- Last wheel and output shaft of a hobby servo: 0.64 N m at stall, plus 32 N sideways at the horn.
- Datum: underside of the lower bearing, z = 0.
- Lower bearing: outer ring 10 x 2.5, turns with this part. Upper bearing: bore 6, z = 11.65 to 14.15, likewise.
- Driver: 10 teeth, module 0.6, 20°, tip 7.3, centres 11.1 toward +x, z = 1.8 to 7.8; 79 N; ratio 27:10. Above it, a 14.8 mm wheel turns on the same axis.
- Sensor key: 6.2 mm disc, z = 2.9 to 4.5, waist 4.4 between notches 1.2 (-x) and 1.8 wide; a 3 mm shaft passes it to z = 5.1.
- Horn: 25-tooth spline, 5.9 across, from z = 15.5; 2.6 mm thread-forming screw.
- Fixed stops from z = 7.6, beyond radius 5.1, with their flanks at x = 1.2, must halt it 90° each way.
- Walls leave 17.6 mm round the wheel.
- 100,000 a year; up to 60 °C.

Wheel, shaft and spline are one moulding in PA6-GF30, which saves a metal shaft and a joint. The spline's root, 5.35 mm across, is the weakest section in torsion: 16 x 640 / (π x 5.35³), or about 22 MPa with the screw hole taken off.

The 27-tooth wheel has a 5.4 mm face for the 79 N. Its tips are held to 17.0 mm to clear the walls. A skirt below it grips the lower bearing in a 9.98 mm seat; the upper one is pressed on a 6.02 mm journal.

A tab rises from the wheel on the side away from the driver. The large wheel there would strike it, but over 90° each way it stays clear and meets the stops' flanks.

The pocket's two unlike lugs let the key in at one angle only. They do not keep it from going in upside down, so its chamfered face must be pressed in first. A tapered core hollows the shaft above it, to avoid a thick lump that would sink. It ends 1.5 mm short of the 2.0 mm screw pilot. An annular dish thins the wheel in the same way.

CAD program (build123d, mm):

```python
"""Output gear."""

import math
from build123d import *

DRAFT, FINE_DRAFT = 1.0, 0.5
LEAD_IN = 0.3
PLAY = 0.1
SNUG = 0.02  # play of a slip fit, or grip of a light press, on the diameter
FLOOR_R = 0.3
STAGES = [(9, 52, 0.3, 0.45), (11, 50, 0.3, 0.45), (9, 31, 0.45, 0.4), (10, 27, 0.6, 0.1)]
CENTRES = [9.15, 9.15, 9.15, 11.1]
TIP_D = [(3.5, 15.92), (4.12, 15.36), (5.2, 14.82), (7.3, 17.0)]  # pinion, wheel: each mesh has a contact ratio of 1.3 or more
BACKLASH = [0.07, 0.07, 0.04, 0.04]  # shared by pinion and wheel; sizes hold for nylon conditioned in room air
PRESSURE_ANGLE, TIP_CLEARANCE = 20, 0.25  # the clearance in modules; each root is one arc, tangent to both flanks
WHEEL_Z = [23.0, 24.6, 33.4, 27.4]  # undersides of the four wheels
WHEEL_B = [1.0, 2.2, 3.5, 5.4]  # their face widths, which leave 0.6 between gears that overlap
WHEEL_TOP = [z + b for z, b in zip(WHEEL_Z, WHEEL_B)]
SPLINE_TEETH, SPLINE_D, SPLINE_ROOT_D, SPLINE_Z, SPLINE_TOP = 25, 5.9, 5.35, 41.1, 45.3
HORN_PILOT, HORN_PILOT_DEPTH, HORN_PILOT_FLOOR = 2.0, 7, 1.5
BEARING_BORE, BEARING_D, BEARING_B = 6, 10, 2.5  # MR106; the rings that turn are pressed, the others a slip fit
LOW_BEARING_Z = 25.6
TOP_BEARING_Z = 37.25
SHAFT_D, SHAFT_CORE_D, SHAFT_CORE_DRAFT, SKIRT_D, RELIEF_D, RELIEF_H = 6.7, 3.3, 4, 14, 8.2, 0.3
DISH_IN_D, DISH_OUT_D, DISH_DEPTH = 8.4, 11.6, 2.4
TAB_W = 2.4
TAB_REACH = 7.1
TAB_H = 2.6
STOP_GAP = 0.4
KEY_D, KEY_T, KEY_NOTCHES, KEY_WAIST, KEY_GRIP = 6.2, 1.6, (1.2, 1.8), 4.4, 0.06
KEY_Z = LOW_BEARING_Z + BEARING_B + RELIEF_H + PLAY
UP = (Align.CENTER, Align.CENTER, Align.MIN)


def lean(height, angle):
    return height * math.tan(math.radians(angle))


def level(z):
    return Plane.XY.offset(z)


def turned(points, x=0.0, y=0.0):
    """A solid of revolution about the upright through x, y; points are (radius, z)."""
    with BuildPart() as solid:
        with BuildSketch(Plane(origin=(x, y, 0), x_dir=(1, 0, 0), z_dir=(0, -1, 0))):
            with BuildLine():
                Polyline(points, close=True)
            make_face()
        revolve(axis=Axis((x, y, 0), (0, 0, 1)))
    return solid.part


def peg(d, root, tip, x=0.0, y=0.0, slope=FINE_DRAFT):
    """A drafted boss or core pin, d across at its tip."""
    return turned([(0, root), (d / 2 + lean(abs(tip - root), slope), root), (d / 2, tip), (0, tip)], x, y)


def socket(d, mouth, floor, x=0.0, y=0.0, lead_in=LEAD_IN, slope=0.0):
    """The room of a seat with a chamfered mouth, d across at its floor."""
    inward, r = math.copysign(lead_in, floor - mouth), d / 2 + lean(abs(floor - mouth), slope)
    return turned([(0, mouth), (r + lead_in * 0.6, mouth), (r, mouth + inward), (d / 2, floor), (0, floor)], x, y)


def rounded(solid, z, radius=FLOOR_R):
    """A core with the edges at height z rounded."""
    with BuildPart() as core:
        add(solid)
        fillet(core.edges().filter_by(lambda e: abs(e.bounding_box().min.Z - z) + e.bounding_box().size.Z < 0.01), radius)
    return core.part


def involute(angle):
    return math.tan(angle) - angle


def gear_plan(plane, stage, pinion, toward):
    """Involute teeth of a stage's pinion or wheel. Toward its mate, the pinion shows a tooth and the wheel a gap."""
    small, large, module, shift = STAGES[stage]
    pressure = math.radians(PRESSURE_ANGLE)
    working = math.acos(module * (small + large) / 2 * math.cos(pressure) / CENTRES[stage])
    both_shifts = (small + large) * (involute(working) - involute(pressure)) / (2 * math.tan(pressure))
    count, shift = (small, shift) if pinion else (large, both_shifts - shift)
    tip, mate_tip = (d / 2 for d in (TIP_D[stage] if pinion else TIP_D[stage][::-1]))
    base, root, pitch = module * count / 2 * math.cos(pressure), CENTRES[stage] - mate_tip - TIP_CLEARANCE * module, 2 * math.pi / count
    thickness = math.pi / 2 + 2 * shift * math.tan(pressure) - BACKLASH[stage] / 2 / module
    obliquity = lambda r: math.acos(min(base / r, 1))
    half = lambda r: thickness / count + involute(pressure) - involute(obliquity(r))
    polar = lambda r, angle: (r * math.cos(angle), r * math.sin(angle))
    foot = root  # where the root's arc touches the flank
    for _ in range(20):
        gap = pitch / 2 - half(foot)
        foot = root / (math.cos(gap) - math.sin(gap) * math.tan(math.pi / 4 - (gap + obliquity(foot)) / 2))
    radii = [foot + (tip - foot) * (k / 6) ** 1.5 for k in range(7)]
    with BuildSketch(plane) as plan:
        with BuildLine():
            for k in range(count):
                middle = math.radians(toward) + pitch * (k if pinion else k + 0.5)
                rising, falling = ([polar(r, middle + side * half(r)) for r in radii] for side in (-1, 1))
                Spline(rising)
                ThreePointArc(rising[-1], polar(tip, middle), falling[-1])
                Spline(falling[::-1])
                ThreePointArc(falling[0], polar(root, middle + pitch / 2), polar(foot, middle + pitch - half(foot)))
        make_face()
    return plan.sketch


def key_plan(plane, grip=0.0):
    """The key's outline, or its pocket, which is smaller by the grip across rim and notches."""
    with BuildSketch(plane) as plan:
        Circle((KEY_D - grip) / 2)
        for side, width in zip((-1, 1), KEY_NOTCHES):
            with Locations((side * (KEY_WAIST + KEY_D) / 2, 0)):
                RectangleRounded(KEY_D, width + grip, 0.3, mode=Mode.SUBTRACT)
    return plan.sketch


def spline_plan(plane):
    polar = lambda d, turns: (d / 2 * math.cos(2 * math.pi * turns / SPLINE_TEETH), d / 2 * math.sin(2 * math.pi * turns / SPLINE_TEETH))
    tooth = ((SPLINE_ROOT_D, -0.42), (SPLINE_D, -0.14), (SPLINE_D, 0.14), (SPLINE_ROOT_D, 0.42))
    with BuildSketch(plane) as plan:
        Polygon(*[polar(d, k + share) for k in range(SPLINE_TEETH) for d, share in tooth], align=None)
    return plan.sketch


wheel, face, seat, key, spline, top = (z - LOW_BEARING_Z for z in (WHEEL_Z[3], WHEEL_TOP[3], TOP_BEARING_Z, KEY_Z, SPLINE_Z, SPLINE_TOP))
journal = (BEARING_BORE + SNUG) / 2
with BuildPart() as gear:
    extrude(gear_plan(level(wheel), 3, False, 0), WHEEL_B[3])
    add(peg(SKIRT_D, wheel, 0, slope=DRAFT))
    spread = lean(DISH_DEPTH, 3)
    dish = turned([(DISH_IN_D / 2, face), (DISH_IN_D / 2 + spread, face - DISH_DEPTH), (DISH_OUT_D / 2 - spread, face - DISH_DEPTH), (DISH_OUT_D / 2, face)])
    add(rounded(dish, face - DISH_DEPTH), mode=Mode.SUBTRACT)
    add(peg(SHAFT_D, face, seat))
    fillet([e for e in gear.edges(Select.LAST) if abs(e.center().Z - face) < 0.01], FLOOR_R)
    add(turned([(0, seat), (journal, seat), (journal, seat + BEARING_B), (SPLINE_D / 2 + 0.01, spline), (0, spline)]))
    extrude(spline_plan(level(spline)), top - spline)
    add(turned([(SPLINE_D / 2 - 0.15, top), (SPLINE_D / 2 + 0.15, top - 0.4), (SPLINE_D / 2 + 0.15, top)]), mode=Mode.SUBTRACT)

    # stop tab
    with BuildSketch(level(face - DISH_DEPTH)):
        with Locations((-TAB_REACH, 0)):
            Rectangle(TAB_REACH - SHAFT_D / 2 + 0.5, TAB_W + 2 * lean(DISH_DEPTH + STOP_GAP, FINE_DRAFT), align=(Align.MIN, Align.CENTER))
    extrude(amount=DISH_DEPTH + TAB_H, taper=FINE_DRAFT)

    # from below: bearing seat, relief, key pocket and core
    add(socket(BEARING_D - SNUG, 0, BEARING_B), mode=Mode.SUBTRACT)
    Cylinder(RELIEF_D / 2, BEARING_B + RELIEF_H, align=UP, mode=Mode.SUBTRACT)
    extrude(key_plan(level(BEARING_B), KEY_GRIP), key + KEY_T - BEARING_B, mode=Mode.SUBTRACT)
    core_top = top - HORN_PILOT_DEPTH - HORN_PILOT_FLOOR
    add(rounded(peg(SHAFT_CORE_D, key + KEY_T, core_top, slope=SHAFT_CORE_DRAFT), core_top), mode=Mode.SUBTRACT)

    # hole for the horn screw
    add(peg(HORN_PILOT, top, top - HORN_PILOT_DEPTH), mode=Mode.SUBTRACT)
    add(peg(HORN_PILOT, top, top - 0.25, slope=45), mode=Mode.SUBTRACT)

result = gear.part
```
